A small camera watches a feed tray from under a 20 mm slotted bar, which runs along x and takes M5 slot nuts. From a point on the middle of the bar's underside, the middle of the docked tray's net lies at x = 130, y = 114, z = -190 mm, or at z = -231 mm when the tray is let down almost to its scale, and the tray is 332 mm across. A corner bracket fills the bar's underside from x = -38 outward, and a hopper stands above, from y = 10, with its lower edge level with the bar's underside. The camera is a sealed barrel, 16 mm across, 34 mm long and 14 g, with its lead at the back. It must keep its aim in wind and when the raft rocks, in rain and sun. Ten a year.

One M5 screw in the bar's slot lets the camera be moved along x before it is tightened. From the 5 mm thick tab a leg of 14 x 7 mm reaches down to the camera's block, 42 mm below the bar, which leaves room for the lead between barrel and bar. The tab runs 5 mm under the hopper. With no gap there, a hopper that hangs a little low would keep it off the bar, so the top of tab and leg lies 1 mm lower from y = 9 outward, where the tab is 4 mm thick.

The barrel's axis passes x = -24, z = -42. To meet the docked tray's middle it must run 154 mm across in 148 mm of drop, which is 46 degrees. I set 46. A tilt of 40 would suit the tray let down (189 mm of drop, 39 degrees) but pass 30 mm short of the docked tray's middle. In return, the axis passes 42 mm beyond the middle of the tray let down. The holder does not turn the camera sideways, so the tray's middle stays 114 mm beside its line of sight. Whether the lens takes in the whole tray is to be tested.

The barrel is glued into a 16.1 mm bore, 12 mm long, with about 3 mm of wall at its thinnest, except in the last millimetre or so at either mouth, where the block's rounded edges thin it to nothing on two sides. The piece is printed solid in PETG on its side, so bending in the leg runs along the layers.

The model, in CadQuery:

```python
"""Camera holder. Hangs from its screw; the camera looks down at the docked tray."""

import math
import cadquery as cq

BAR = 20
HALF = BAR // 2
CLEAR = {3: 3.4, 4: 4.5, 5: 5.5}  # clearance holes
BOND = 0.1  # play of a bonded seat
EYE_D = 16
WATCH_AT = (-24, -42)
WATCH_TILT = 46


def block(xs, ys, zs):
    """A box between limits."""
    return cq.Workplane(origin=(xs[0], ys[0], zs[0])).box(
        xs[1] - xs[0], ys[1] - ys[0], zs[1] - zs[0], centered=False
    )


def bore(at, way, d, depth, lead=0):
    """A hole from at along way; lead chamfers its mouth."""
    tool = cq.Workplane(obj=cq.Solid.makeCylinder(d / 2, depth, at, way))
    if lead:
        tool = tool.union(cq.Workplane(obj=cq.Solid.makeCone(d / 2 + lead, d / 2, lead, at, way)))
    return tool


(x, z), side = WATCH_AT, HALF + 5
look = cq.Vector(math.sin(math.radians(WATCH_TILT)), 0, -math.cos(math.radians(WATCH_TILT)))

head = (
    cq.Workplane("XZ", origin=(x, side, z))
    .transformed(rotate=(0, 0, WATCH_TILT))
    .rect(BAR + 2, 12)
    .extrude(side + 11)
    .edges("|Y")
    .fillet(3)
)

holder = (
    block((x - 7, 8), (-HALF, side), (-5, 0))
    .union(block((x - 7, x + 7), (side - 7, side), (z, 0)))
    .cut(block((x - 7, 8), (HALF - 1, side), (-1, 0)))  # room for a hopper that hangs a little low
    .union(head)
    .cut(bore(cq.Vector(x, 0, z) + look * 6, look * -1, EYE_D + BOND, 26, 0.5))
    .cut(bore(cq.Vector(0, 0, 0), cq.Vector(0, 0, -1), CLEAR[5], 5))
)

result = holder
```
